A guide robot that creeps among visitors at 0.4 m/s has a soft ring all round it. The ring is two layers high.

- Behind each layer runs a contact strip 16 mm high, at the layer's mid-height. A push anywhere on the ring must reach it; it opens at 25 N.
- The strip's outer face is 688 mm wide and 1,102 mm long, with end arcs of 525 mm radius and corners of 175 mm.
- The two layers share a height of 92 mm between the bumper's bottom plate and its deck.
- On the flanks the robot needs 20 mm to stop after it touches someone, and only this ring gives way there.
- The whole ring stays within a width of 850 mm.
- It lives outdoors, in rain.
- Eight pieces are needed a year, if each layer is made in two.

Closed-cell polyethylene foam of 30 kg/m³ is soft to a leg and takes up no rain. It crushes by about 60 %, so 20 mm of stopping asks for at least 34 mm. The ring is 40 mm wide, which gives 24 mm and makes it 768 mm wide overall. Each layer is 45 mm thick: two make 90 of the 92 mm, so they do not jam under the deck.

The inner face follows the strip all the way round, so that a push anywhere squeezes it. The outer face runs parallel to it, with corners of 215 mm radius.

A layer is cut in two by a line through its middle, 30 degrees off the long axis. The halves match when one is turned end for end. Turned over for the other layer, they put its seams elsewhere. One shape thus serves all four places. A router cuts it from slab, without a tool of its own.

The model, in build123d:

```python
"""Bumper foam."""

from functools import cache
from math import sqrt
from build123d import *

bumper_x, bumper_front, bumper_rear, bumper_arc, bumper_corner = 384, 622, 560, 565, 215
foam_t = 45
foam_w = 40
foam_seam = 30
bumper_y = (bumper_rear - bumper_front) / 2
OUTWARD = Rot(0, 90, 0)  # turns z to +x


def bumper_outline(inset):
    x, r = bumper_x - inset, bumper_arc - inset
    sag = r - sqrt(r * r - x * x)
    front, rear = inset - bumper_front, bumper_rear - inset
    with BuildSketch() as shape:
        with BuildLine():
            ThreePointArc((-x, front + sag), (0, front), (x, front + sag))
            Line((x, front + sag), (x, rear - sag))
            ThreePointArc((x, rear - sag), (0, rear), (-x, rear - sag))
            Line((-x, rear - sag), (-x, front + sag))
        make_face()
        fillet(shape.vertices(), bumper_corner - inset)
    return shape.sketch


@cache
def make_bumper_foam():
    """Half of a layer. Its inner face follows the contact strip, so that a push anywhere squeezes the strip."""
    with BuildPart() as foam:
        with BuildSketch():
            add(bumper_outline(0))
            add(bumper_outline(foam_w), mode=Mode.SUBTRACT)
            split(bisect_by=Plane(Pos(0, bumper_y, 0) * Rot(0, 0, foam_seam) * OUTWARD))
        extrude(amount=foam_t)
    return foam.part


result = make_bumper_foam()
```
